We need the front foot for a 1.8 g crawler that moves like an inchworm. It must slide forward easily, and hold when the robot draws its tail in. The backward pull on it never exceeds the motor's peak of 0.41 N.

It sits under a soft rubber floor, flat, 1.1 mm thick and 9.6 mm wide, whose front edge is at x = 8.2 mm (x forward, z up from the floor's underside). The floor has three through holes of 0.8 mm diameter, at (7, 3), (7, -3) and (6.3, 0).

The tail's edge is at x = -9.35, z = -0.4 as cast. Under the robot's weight it gives way by about 0.4 mm, and so touches the ground at about z = 0. Between them a keel reaches down to z = -0.6 from x = 0 to 3, and should clear the ground by 0.5 mm.

The floors it walks on are smooth acrylic, dry, indoors. Build quantity: 50 a year.

Sliding one way and holding the other is a matter of shape and hardness. Hard resin slides better than rubber, so the foot is a resin print. It is printed standing on one end, which keeps supports off the sole and the edge.

A pad 0.6 mm thick carries a claw across the full 9.6 mm. The front is one arc that runs down and back to an edge at x = 6.5, where the sole still rises forward by 10°, so it rides over the ground. Behind the edge the face is raked by 20°, so it catches on a rough floor when drawn back.

On smooth acrylic the resin edge alone does not hold: it finds nothing to catch on, and even with the whole 1.8 g on it, friction gives only about 0.4 x 0.018 = 0.007 N, the same both ways. So a flap of 0.1 mm silicone film, 1 mm x 9.6 mm, lies on the raked face. Its top 0.4 mm is glued, with the silicone adhesive that also wets the pegs; it is free over the lowest 0.5 mm of the face and reaches 0.1 mm past the edge. It is cut from film and is a piece of its own; the program builds the print, with a 0.1 mm step across the raked face, 0.9 mm up from the edge. The film is pushed up against this step before the glue sets, which gives it the right reach. The flap trails when the foot slides forward; drawn back, it jams against the face and puts the weight on rubber, which grips two to three times as well. That makes 0.014 to 0.021 N at best, and the usual pulse asks for more: drawing in the 0.27 g magnet by 2.35 mm in 9 ms takes about 0.00027 x 2 x 0.00235 / 0.009² = 0.016 N, and its chamber and the tail take roughly as much again. So the foot still slips unless the controller also raises the coil's current gradually: a draw of twice the time takes a quarter of that force. Whether the magnet, which snaps shut near the iron, can be slowed that far is open, so try flap and pulse together on acrylic first.

The edge stands 1.9 mm below the floor, which leaves the keel 0.68 mm of clearance as cast, and 0.52 mm once the tail has sagged under the weight: just enough, and the jammed flap only adds to it. With the step, the claw is about 1.2 mm thick at its throat: 0.41 N at the flap's tip, on a 1.4 mm lever, gives 0.41 x 1.4 x 6 / (9.6 x 1.2²) = 0.25 MPa.

Three 0.9 mm pegs press into the 0.8 mm holes. They stand in a triangle, so the foot goes on only one way round.

CAD program (CadQuery, mm):

```python
"""Foot, without its film flap. Slides forward on its round nose; when it is drawn back, its edge digs into a rough floor, and on a smooth one the flap jams."""

import math
import cadquery as cq

WALL = 0.5  # walls of the chambers and of the cell pocket
COIL_T = 2.0
COIL_CHAMBER_L = COIL_T + 2 * WALL
CELL_T = 4.0
CELL_W = 8.4
TAPE_T = 0.1
POCKET_L, POCKET_W = CELL_T + 2 * (TAPE_T + WALL), CELL_W + 2 * (TAPE_T + WALL)
NOSE_X = COIL_CHAMBER_L + POCKET_L
FOOT_L, FOOT_H, FOOT_T = 2.4, 1.9, 0.6
CLAW_L, CLAW_RAKE, CLAW_RISE, THROAT_R = 1.7, 20, 10, 0.3  # nose to edge; angles of the edge's back and of the sole
CLAW_X = NOSE_X - CLAW_L
FLAP_T, FLAP_SEAT = 0.1, 0.9  # the flap of silicone film, 1 mm long, is glued on under a step as high as it is thick; from the edge up to that step
PEG_D, PEG_H, PEG_LEAD = 0.9, 0.9, 0.2
PEG_PLACES = [(7.0, -3.0), (7.0, 3.0), (6.3, 0)]  # pressed into the pocket's floor, wet with silicone adhesive; they fit only one way round

edge = cq.Vector(CLAW_X, -FOOT_H)
rake = cq.Vector(math.tan(math.radians(CLAW_RAKE)), 1)
seat_top = edge + rake.normalized() * FLAP_SEAT
step = seat_top + cq.Vector(-rake.y, rake.x).normalized() * FLAP_T
throat = step + rake * (-FOOT_T - step.y)

# middle of the sole's arc, which leaves the edge at CLAW_RISE and ends at the nose
rise = math.radians(CLAW_RISE)
half_turn = math.atan2(FOOT_H, CLAW_L) - rise
reach = math.hypot(CLAW_L, FOOT_H) / 2 / math.cos(half_turn / 2)
sole_angle = rise + half_turn / 2
sole_mid = edge + cq.Vector(math.cos(sole_angle), math.sin(sole_angle)) * reach

foot = (
    cq.Workplane("XZ")
    .moveTo(edge.x, edge.y)
    .lineTo(seat_top.x, seat_top.y)
    .lineTo(step.x, step.y)
    .lineTo(throat.x, throat.y)
    .lineTo(NOSE_X - FOOT_L, -FOOT_T)
    .lineTo(NOSE_X - FOOT_L, 0)
    .lineTo(NOSE_X, 0)
    .threePointArc((sole_mid.x, sole_mid.y), (edge.x, edge.y))
    .close()
    .extrude(POCKET_W / 2, both=True)
    .edges(cq.selectors.NearestToPointSelector((throat.x, 0, throat.y)))
    .fillet(THROAT_R)
)

pegs = cq.Workplane("XY").pushPoints(PEG_PLACES).circle(PEG_D / 2).extrude(PEG_H)
foot = foot.union(pegs).faces(">Z").edges().chamfer(PEG_LEAD)

result = foot
```
